Three sprung plungers tell a load port that a 300 mm wafer pod sits level on its stage plate; each stands 6 mm above the plate's top when free, and the pod's underside, sliding sideways as it centres, pushes it down to 2 mm and must cut a light beam halfway. Below that top face, the aluminium plate guides it in a 6.2 mm bore down to 5 mm and in a 10.5 mm bore from there to 16 mm; the spring, 6 mm outside and 5.2 mm inside, 20 mm long when free and 0.16 N/mm stiff, stands on a seat at 21 mm; a 3.3 mm hole follows from 21 to 24 mm, and the beam crosses the axis at 33 mm in a slot 5 mm wide. The lightest pod weighs 4 kg, no grease is wanted so near the wafers, and 1200 plungers are needed a year.

The plunger has to slide dry, stay captive and shade a beam, so I turn it from black acetal, which runs on aluminium without grease and lets no light through. A 10 mm collar stops under the plate's 5 mm deep shoulder. With 6 mm standing out above, the tip is therefore 11 mm long, and 6 mm thick for the 6.2 mm bore. Its end is rounded by 1.5 mm, because the pod still slides sideways while it comes down. The collar is 2 mm thick and takes the spring on its underside: pressed down, the spring is 10 mm long and pushes with 10 mm x 0.16 N/mm = 1.6 N, so three lift far less than the 39 N of a 4 kg pod. The tail is 3 mm thick, with 1 mm free on either side in the sensor's slot. It is 24 mm long, so its end waits 2 mm above the beam and passes it by 2 mm when the pod is seated.

CAD program (build123d, mm):

```python
"""Plunger."""

from build123d import *

POD_BASE_Z = (2, 10)  # over the plate's top, z = 0: the seated pod's underside, to which the plunger is drawn pressed down, and a ledge in the pod that is not used here
DOCK_T = 16
PLUNGER_D, PLUNGER_COLLAR_Z, PLUNGER_TAIL, PLUNGER_RISE, PLUNGER_TRIP = 6, (-11, -9), 3, 4, 2
HOLDER_SENSOR_Z = -17


def disc(d, zs, mode=Mode.ADD):
    with Locations((0, 0, sum(zs) / 2)):
        Cylinder(d / 2, abs(zs[1] - zs[0]), mode=mode)


extra = 0

low, high = [z - extra for z in PLUNGER_COLLAR_Z]
beam = HOLDER_SENSOR_Z - DOCK_T - extra
with BuildPart() as plunger:
    disc(PLUNGER_D, (high, POD_BASE_Z[0]))
    fillet(plunger.edges().sort_by(Axis.Z)[-1], 1.5)
    disc(PLUNGER_D + 4, (low, high))
    disc(PLUNGER_TAIL, (beam + PLUNGER_TRIP - PLUNGER_RISE - extra, low))

result = plunger.part
```
